- Filter panel for the side of a pool robot's debris basket. It must keep back everything over 0.5 mm and let water through freely.
- The plastic frame is moulded round it, so its edge must be caught everywhere.
- Datum: lower front corner of the basket's side; y rearward, z up.
- The wall's inner face has corners at (0, 3), (0, 157), (180, 145), (180, 103) and (66, 64).
- Two windows to cover: (9, 19), (64, 70), (64, 146), (9, 150); and (70, 74), (174, 109), (174, 139), (70, 146).
- One panel should serve left and right.
- Wet debris, rinsing with a hose, 7 kPa when blocked.
- 40,000 a year.

One five-sided panel covers both windows, so the bar between them also holds the cloth in its middle. Two smaller panels would double the pieces to lay in the mould.

The material is woven polyester with 0.4 mm openings, under the 0.5 mm asked; it doesn't rot and rinses clean. The panel is 0.4 mm thick.

Its outline runs 2.5 mm inside the wall's corners, so it lies flat and doesn't climb into the neighbouring walls. The frame still catches at least 3 mm of cloth beyond each window edge. Corners have a 2 mm radius, which a steel-rule die bends easily and which fray less than points.

The cloth has no right or wrong side, so the same cut is turned over for the other wall.

The model, in build123d:

```python
"""Side mesh, as it lies in the right wall.

The origin is at the upper front corner of the wall's inner face, the brief's (0, 157),
but MESH_T deeper in the wall, so that the cloth lies flush with that face.
x runs rearward along the wall's upper edge, y down, z into the basket.
BASKET and KNEE are in the robot's own y and z, where the brief's datum is (-45, 62).
"""

import functools
import math
from build123d import *

CAN_WALL = 2.5
BASKET = [(-45, 118, 62, 222), (138, 109, 163, 209)]  # front and rear: y, half width, bottom, top
KNEE = (22, 124)  # y, z: its floor climbs over the motor block
MESH_T = 0.4


def height_at(line, y):
    """The second coordinate of a polyline where its first is y."""
    (a, p), (b, q) = next(pair for pair in zip(line, line[1:]) if pair[1][0] >= y)
    return p + (q - p) * (y - a) / (b - a)


def grown(points, by):
    """A polygon with every side moved outward; a corner's radius, its third figure, goes with it."""
    ring = [Vector(p[0], p[1]) for p in points]
    turn = math.copysign(1, sum(a.cross(b).Z for a, b in zip(ring, ring[1:] + ring[:1])))
    out = []
    for p, before, here, after in zip(points, ring[-1:] + ring, ring, ring[1:] + ring[:1]):
        a, b = (here - before).normalized(), (after - here).normalized()
        moved = here + Vector(a.Y + b.Y, -a.X - b.X) * (turn * by / (1 + a.dot(b)))
        out.append((moved.X, moved.Y, *[max(r + by * turn * math.copysign(1, a.cross(b).Z), 0.3) for r in p[2:] if r]))
    return out


def outline(points, radius=0):
    """A closed wire through (x, y) or (x, y, corner radius)."""
    ring, corners = [Vector(p[0], p[1]) for p in points], []
    for p, before, here, after in zip(points, ring[-1:] + ring, ring, ring[1:] + ring[:1]):
        r, a, b = p[2] if len(p) > 2 else radius, (before - here).normalized(), (after - here).normalized()
        half = math.acos(max(a.dot(b), -1)) / 2
        if r and half < 1.56:
            r = min(r, 0.47 * min((before - here).length, (after - here).length) * math.tan(half))
            corners.append((here + a * (r / math.tan(half)), here + (a + b).normalized() * (r / math.sin(half) - r), here + b * (r / math.tan(half))))
        else:
            corners.append((here,))
    edges = []
    for corner, following in zip(corners, corners[1:] + corners[:1]):
        edges += [Edge.make_three_point_arc(*corner)] if len(corner) > 1 else []
        edges.append(Edge.make_line(corner[-1], following[0]))
    return Wire(edges)


def rounded(points, radius):
    return [(p[0], p[1], p[2] if len(p) > 2 else radius) for p in points]


def basket_at(y, column):
    """Half width (1), bottom (2) or top (3) of the basket at y."""
    line = [(row[0], row[column]) for row in BASKET]
    return height_at([line[0], KNEE, line[1]] if column == 2 else line, y)


def basket_profile(inset=0):
    """Seen from the side: top front, bottom front, knee, bottom rear, top rear."""
    (front, _, floor, roof), (rear, _, low, high) = BASKET
    a, b, knee, c, d = grown([(front, roof), (front, floor), KNEE, (rear, low), (rear, high)], -inset)
    return [(front, height_at([a, d], front)), (front, height_at([b, knee], front)), knee, c, d]


@functools.cache
def mesh_panels():
    """Each panel of mesh: the plane of its outer face, which looks inward, and its outline there."""
    corners = basket_profile(CAN_WALL)
    at = lambda p, s: Vector(s * (basket_at(p[0], 1) - CAN_WALL), *p)
    flats = {name: [at(a, 1), at(b, 1), at(b, -1), at(a, -1)] for name, a, b in zip(("top", "ramp", "bottom", "rear"), [corners[4], *corners[1:4]], [corners[0], *corners[2:]])}
    flats["side"] = [at(p, 1) for p in (corners[0], *corners[:0:-1])]
    panels = {}
    for name, ring in flats.items():
        plane = Plane(ring[0], x_dir=ring[1] - ring[0], z_dir=(ring[1] - ring[0]).cross(ring[2] - ring[1]))
        panels[name] = (plane.offset(-MESH_T), rounded(grown([tuple(plane.to_local_coords(p))[:2] for p in ring], -2.5), 2))
    return panels


name = "side"

with BuildPart() as panel:
    with BuildSketch():
        make_face(outline(mesh_panels()[name][1]).edges())
    extrude(amount=MESH_T)

result = panel.part
```
